The control cabinet's lid should float above the frame, with an air gap of 7 mm all round under its rim. It rests on four supports, which makes 80 a year.

Heights count from the frame's top. The lid is a tray of 1.5 mm steel sheet turned upside down, 23 mm deep over all and weighing about 7 kg. At each support an M5 cap screw comes down through a 5.5 mm hole in the lid, passes the support and is tightened into a frame tube 30 mm wide. The screw stands over the tube's middle, 15 mm in from the lid's outer side.

The supports have to take the full pull of the screws without letting the sheet sink in, and must hold the lid level. They are out of sight, in dry, warm air.

Without a support under each screw, tightening would pull the thin lid down and close the gap. A plain sleeve round the screw prevents that. Its length follows from the lid: 7 + 23 - 1.5 = 28.5 mm.

The hole is 6 mm, so the M5 screw drops through freely. The outside is 12 mm, which stands wholly on the 30 mm tube and keeps well clear of the lid's folded rim. The ring between them has 85 mm², six times the screw's 14 mm², so however hard the screw is tightened, the sleeve sees only a sixth of its stress. The same 3 mm wide ring spreads the pull on the sheet.

I make it from aluminium tube, sawn and then faced to length in the lathe, because four equal lengths are what keeps the lid level. In dry air it needs no coating.

The model, in CadQuery:

```python
"""Lid spacer."""

import cadquery as cq

THIN = 1.5
LID_GAP = 7
LID_H = 23

d = 6
outside = 12
height = LID_GAP + LID_H - THIN

result = cq.Workplane("XY").circle(outside / 2).circle(d / 2).extrude(height)
```
